- Closes the cable entry of a battery box against dust.
- Seat: a pocket 11.5 mm wide, 18 mm high and 3 mm deep, with 1 mm corner radii. Datum: its centre.
- Three leads pass through, two of 2.4 mm and one of 2 mm. They lie in a row along the height, 7 mm together, and the row stands 0.85 mm to one side of the centre.
- The leads are already in place and carry a plug wider than the row, so nothing can be threaded over them.
- A cable tie behind it takes any pull; a printed part stands against its front.
- Dry, dusty rubble.
- Five a year.

The leads can't be threaded, so the grommet has to open. It is a flat piece of 3 mm EPDM sheet, as thick as the pocket is deep, with a slit from its cable hole to one edge. It is opened at the slit, laid round the leads and pressed into the pocket.

The outline is 12 × 18.5 mm, 0.5 mm over the pocket each way, and this squeeze shuts the slit. The hole is a slot of 7 × 2 mm for leads up to 2.4 mm thick, so the rubber presses on them. It lies 0.85 mm off centre, in line with the row.

Laser cutting needs no die for five pieces. The slit is only 0.3 mm wide, and one contour runs in through it, round the hole and out again, so the piece is cut in a single pass.

The model, in build123d:

```python
"""Entry grommet. It is opened at its slit and laid round the tail's three leads; its seat squeezes it shut.

X runs across the pocket's width, Y up its height. The pocket's centre is at x = -23.75, y = 0, not at the origin.
"""

from build123d import *

SERVO_W = 40.2
GROMMET_YS, GROMMET_H, GROMMET_T, GROMMET_R = (-29.5, -18), 18, 3, 1  # the seat of the split grommet that closes the entry
GROMMET_TIGHT, GROMMET_SLIT, GROMMET_HOLE = 0.5, 0.3, (7, 2)
GUARD_T = 1.6
TRUNK_D = 2.4
GUARD_Y = SERVO_W / 2 + GUARD_T
CABLE_Y = GUARD_Y + TRUNK_D / 2


def grommet_outline(tight):
    with BuildSketch(mode=Mode.PRIVATE) as outline:
        with Locations((sum(GROMMET_YS) / 2, 0)):
            RectangleRounded(GROMMET_YS[1] - GROMMET_YS[0] + tight, GROMMET_H + tight, GROMMET_R)
    return outline.sketch


with BuildPart() as grommet:
    with BuildSketch():
        add(grommet_outline(GROMMET_TIGHT))
        with Locations((-CABLE_Y, 0)):
            Rectangle(GROMMET_SLIT, GROMMET_H, align=(Align.CENTER, Align.MIN), mode=Mode.SUBTRACT)
            SlotOverall(*GROMMET_HOLE, rotation=90, mode=Mode.SUBTRACT)
    extrude(amount=GROMMET_T)

result = grommet.part
```
